On a robot's 3 mm deck, this housing holds a 34.5 x 54 x 10.6 mm lithium pack that may swell by 10%, beside a 28 x 54.6 mm power board. From the housing's centre on the deck, front toward -y, 2.9 x 9.5 mm screws come up at (±33, 0) and the lid's come down at the same places; castor screw heads, 5.6 mm wide and 2.4 high, stand at (±13, -0.5) and (±13, 21.5); the deck's rim is a 69.5 mm radius about (0, -31.5); and the board's screw holes lie at (11, 13.7) and (32.1, -13.3), with pins 1.4 mm below it. An outlet socket 17.5 mm wide faces forward at x = 25.3, a switch with 2.2 mm travel and a charging socket face back at x = 15.2 and 27.8, with lamps beside the socket toward the switch, and 3,000 housings are made a year, each slid in from behind.

Posts, fences and openings in one piece call for a moulding, here in ABS with 1.6 mm walls.

The floor is raised. A 2.6 mm recess below it clears the castor's screw heads, and its top is at 3.9 mm. With the rim at 15.6 mm the pack has 1.1 mm above it, which is the 10% it may swell. Fences 3 mm high keep its sides, and the box's walls keep its ends.

One post at each end serves both screws: a 7 mm pilot from the deck and an 8.6 mm pilot from the lid. A rib ties each post to the end wall.

The power board stands 2.2 mm above the floor, so its pins clear by 0.8 mm. The three wall openings run up to the rim with 5° sides, so the mould needs no slides. The rear corners have a 7 mm radius against 2.8 in front, which brings them in to the deck's rim.

The part in FreeCAD (millimetres):

```python
"""Battery box."""

import math
import FreeCAD as App
import Part
from FreeCAD import Vector

DRAFT, CORE_DRAFT = 0.75, 0.55  # moulded walls; moulded holes and shafts, degrees
SHUT_OFF = 5  # sides of notches, degrees
WALL = 1.6
SMALL_PILOT = 1.75
LARGE_PILOT = 2.3
LARGE_BOSS = 5.8
PCB = 1.6
TRAY_POST_D = 4.4
FOOT_R = 0.6
BOX_L = 77
BOX_W = 59
BOX_H = 15.6
BOX_R = 2.8
BOX_SKIRT = 2.6
BOX_FLOOR = 3.9
BOX_POST_PITCH = 66
BOX_REAR_MORE = 4.2
LIP_H = 1.5
BOX_PILOTS_MEET = 7
PACK, PACK_X = (34.5, 54, 10.6), -11.5  # two 523450 cells with protection board and sleeve; the box leaves them 10% to swell
FENCE_T, FENCE_H, FENCE_L, FENCE_PITCH, BOARD_POST_END = 1, 3, 9, 22, 0.8
POWER_BOARD = (28, 54.6)
POWER_X = 7.8
POWER_POST = 2.2
POWER_AT, POWER_HOLES = (POWER_X, -POWER_BOARD[1] / 2), [(3.2, 41), (24.3, 14)]
SLIDER = 3
SWITCH_TRAVEL = 2.2
RIB = (2.4, 1.3)
UP, DOWN = Vector(0, 0, 1), Vector(0, 0, -1)
SIDES = (1, -1)  # the robot's left, then its right


def pair(pitch, y=0):
    return [(side * pitch / 2, y) for side in SIDES]


def corners(pitches, y=0):
    return [(a * pitches[0] / 2, y + b * pitches[1] / 2) for b in SIDES for a in SIDES]


def lean(height, degrees=DRAFT):
    return height * math.tan(math.radians(degrees))


def cored_hole(diameter, depth, start, direction):
    """A moulded hole to cut. It narrows with depth and has its diameter halfway."""
    change = lean(depth / 2, CORE_DRAFT)
    return Part.makeCone(diameter / 2 + change, diameter / 2 - change, depth, start, direction)


FITTED = {
    "Power board": {"J2": ("XH socket 6", 17.5), "J3": ("Charging socket", 20), "SW1": ("Switch case", 7.4)},
}


def rounded(length, width, radius, rear_more=0, z=0):
    """A rounded rectangle; its corners at +y may have more radius."""
    rear = radius + rear_more
    arcs = []
    for a, b, r, start in ((1, 1, rear, 0), (-1, 1, rear, 90), (-1, -1, radius, 180), (1, -1, radius, 270)):
        centre = Vector(a * (length / 2 - r), b * (width / 2 - r), z)
        arcs.append(Part.makeCircle(r, centre, UP, start, start + 90))
    edges = []
    for arc, following in zip(arcs, arcs[1:] + arcs[:1]):
        edges += [arc, Part.makeLine(arc.Vertexes[-1].Point, following.Vertexes[0].Point)]
    return Part.Wire(edges)


def tub(length, width, radius, high, low=0, rear_more=0):
    """A rounded block that narrows downward by the draft."""
    outlines = []
    for z, inset in ((low, lean(high - low)), (high, 0)):
        outlines.append(rounded(length - 2 * inset, width - 2 * inset, radius - inset, rear_more, z))
    return Part.makeLoft(outlines, True, True)


def rectangle(length, width, x, y, z):
    a, b = length / 2, width / 2
    return Part.makePolygon([Vector(x + i * a, y + j * b, z) for i, j in ((-1, -1), (1, -1), (1, 1), (-1, 1), (-1, -1))])


def notch(width, low, high, reach):
    """A cut from the rim down to low, running along y to each side."""
    flare = lean(high - low, SHUT_OFF)
    points = [(-width / 2, low), (width / 2, low), (width / 2 + flare, high), (-width / 2 - flare, high), (-width / 2, low)]
    profile = Part.makePolygon([Vector(x, -reach, z) for x, z in points])
    return Part.Face(profile).extrude(Vector(0, 2 * reach, 0))


def box_notches():
    """Ways through the walls for the outlet socket, the switch, and the charging socket with the lamps beside it."""
    board_top, x = BOX_FLOOR + POWER_POST + PCB, {reference: POWER_X + part[1] for reference, part in FITTED["Power board"].items()}
    ways = [(x["J2"], -1, 18, board_top - 0.3), (x["SW1"], 1, SLIDER + SWITCH_TRAVEL + 2, board_top + 0.8), (x["J3"] - 1.3, 1, 9.6, board_top - 0.3)]
    return [notch(width, low, BOX_H, 20).translated(Vector(middle, side * (BOX_W / 2 + 17.5), 0)) for middle, side, width, low in ways]


inner = (BOX_L - 2 * WALL, BOX_W - 2 * WALL, BOX_R - WALL)
post, posts = LARGE_BOSS / 2 - 0.2, [(POWER_AT[0] + x, POWER_AT[1] + y) for x, y in POWER_HOLES]

box = tub(BOX_L, BOX_W, BOX_R, BOX_H, 0, BOX_REAR_MORE)
box = box.makeFillet(FOOT_R, [e for e in box.Edges if e.CenterOfMass.z < 0.01])
box = box.cut(tub(*inner, BOX_H, BOX_FLOOR, BOX_REAR_MORE))

# the skirt hides the castor's screw heads
skirt = []
for z, inset in ((0, 0), (BOX_SKIRT, lean(BOX_SKIRT))):
    skirt.append(rounded(inner[0] - 0.4 - 2 * inset, inner[1] - 0.4 - 2 * inset, inner[2] - inset, BOX_REAR_MORE, z))
box = box.cut(Part.makeLoft(skirt, True, True))

added = []
for x, y in pair(BOX_POST_PITCH):
    added.append(Part.makeCone(post - lean(BOX_SKIRT), post, BOX_SKIRT, Vector(x, y, 0)))
    added.append(Part.makeCone(post, post - lean(BOX_H - BOX_SKIRT), BOX_H - BOX_SKIRT, Vector(x, y, BOX_SKIRT)))
box = box.multiFuse(added).removeSplitter()

# a rib ties each post to the end wall
rib_h = BOX_H - LIP_H - BOX_FLOOR
rib_inset = lean(rib_h, CORE_DRAFT)
ribs = []
for x, y in pair(BOX_L - 2 * WALL - 1.4):
    foot = rectangle(RIB[0], RIB[1], x, y, BOX_FLOOR)
    head = rectangle(RIB[0] - 2 * rib_inset, RIB[1] - 2 * rib_inset, x, y, BOX_FLOOR + rib_h)
    ribs.append(Part.makeLoft([foot, head], True, True))
box = box.multiFuse(ribs).removeSplitter()

# one screw from the deck, one from the lid
for x, y in pair(BOX_POST_PITCH):
    box = box.cut(cored_hole(LARGE_PILOT, BOX_PILOTS_MEET, Vector(x, y, 0), UP))
    box = box.cut(cored_hole(LARGE_PILOT, BOX_H - BOX_PILOTS_MEET, Vector(x, y, BOX_H), DOWN))

post_h = POWER_POST + BOX_FLOOR - BOARD_POST_END
for x, y in posts:
    top = Vector(x, y, BOX_FLOOR + POWER_POST)
    box = box.fuse(Part.makeCylinder(TRAY_POST_D / 2, post_h, top, DOWN))
    box = box.cut(cored_hole(SMALL_PILOT, post_h, top, DOWN))

# fences beside the pack; the walls keep its ends
fences = []
for x, y in corners((PACK[0] + FENCE_T + 0.5, FENCE_PITCH)):
    fences.append(Part.makeBox(FENCE_T, FENCE_L, FENCE_H, Vector(PACK_X + x - FENCE_T / 2, y - FENCE_L / 2, BOX_FLOOR)))
box = box.multiFuse(fences).removeSplitter()

for way in box_notches():
    box = box.cut(way)

result = box.removeSplitter()
Part.show(result)
```
